Design the eye that joins a balancer's piston rod to the crank pin of a robot's lower arm. The rod only ever pulls, with 46.5 kN at most, and the eye swings slowly about the pin as the arm rises and falls.

Take the pin's axis as datum. The rod comes in square to it. Its shoulder, 37 mm across, stands 85 mm from the axis, and an M24x2 thread goes on for another 32 mm. The rod will be tightened to 300 Nm, about 69 kN of preload. On the pin sits a spherical roller bearing with an outer ring of 72 x 28 mm, which the eye must hold in both directions. The face of the arm is 28 mm to one side of the bearing's middle, and the eye must not touch it. Three hundred a year are needed, for use indoors.

The eye has two flat, parallel sides, so I mill it from flat bar of C45 in three set-ups, then tumble and paint it.

It is 44 mm thick. That leaves 6 mm to the arm's face. It also gives room for a 66 mm shoulder on one side of the bearing and a circlip groove on the other, with 5 mm of metal outside the groove. Round the bearing the eye is 100 mm across. The two sides together have about 1,270 mm², so the pull makes 37 MPa on average.

From there it tapers at a tangent to a shank 50 mm wide, whose end face gives the rod's 37 mm shoulder a full seat. The thread is 36 mm deep in a 40 mm hole, so the rod seats on its shoulder before it runs out of thread. The hole's floor stays 9 mm from the bearing seat.

The model, in CadQuery:

```python
"""Rod eye."""

import math
import cadquery as cq


def polar(radius, angle):
    return radius * math.cos(math.radians(angle)), radius * math.sin(math.radians(angle))


TIGHT = 0.01
LEAD = 0.5
FINE_PITCH = 2
B22207 = (35, 72, 28)
SEAT_22207 = B22207[1] - 2 * TIGHT  # N7
EYE_WIDTH = 44
EYE_SHOULDER = 66
EYE_D, EYE_NECK, EYE_SHANK = 100, 50, 85
ROD_THREAD = 24
EYE_GROOVE = 75
EYE_SLOT = 2.65

EYE_SEAT = (EYE_WIDTH + B22207[2]) / 2
EYE_THREAD = ROD_THREAD, FINE_PITCH, 36, 40  # thread, pitch, its depth, the hole's depth
EYE_TANGENT = math.degrees(math.atan2(-EYE_SHANK, EYE_NECK / 2) + math.acos(EYE_D / 2 / math.hypot(EYE_SHANK, EYE_NECK / 2)))

x, z = polar(EYE_D / 2, EYE_TANGENT)
body = (
    cq.Workplane("XZ")
    .moveTo(-x, z)
    .lineTo(-EYE_NECK / 2, -EYE_SHANK)
    .lineTo(EYE_NECK / 2, -EYE_SHANK)
    .lineTo(x, z)
    .threePointArc((0, EYE_D / 2), (-x, z))
    .close()
    .extrude(EYE_WIDTH / 2, both=True)
)

# The seat of a spherical roller bearing, along y, with a lead-in chamfer.
body = (
    body.copyWorkplane(cq.Workplane("ZX", origin=(0, EYE_WIDTH / 2, 0)))
    .cboreHole(EYE_SHOULDER, SEAT_22207, EYE_SEAT)
    .faces(">Y")
    .edges("%CIRCLE")
    .edges(cq.selectors.RadiusNthSelector(0))
    .chamfer(LEAD)
)
clip_groove = cq.Workplane("ZX", origin=(0, B22207[2] / 2, 0)).circle(EYE_GROOVE / 2).extrude(EYE_SLOT)
body = body.cut(clip_groove)

size, pitch, depth, hole = EYE_THREAD
result = (
    body.copyWorkplane(cq.Workplane("YX", origin=(0, 0, -EYE_SHANK)))
    .cboreHole(size - pitch, size, depth, hole)
)
```
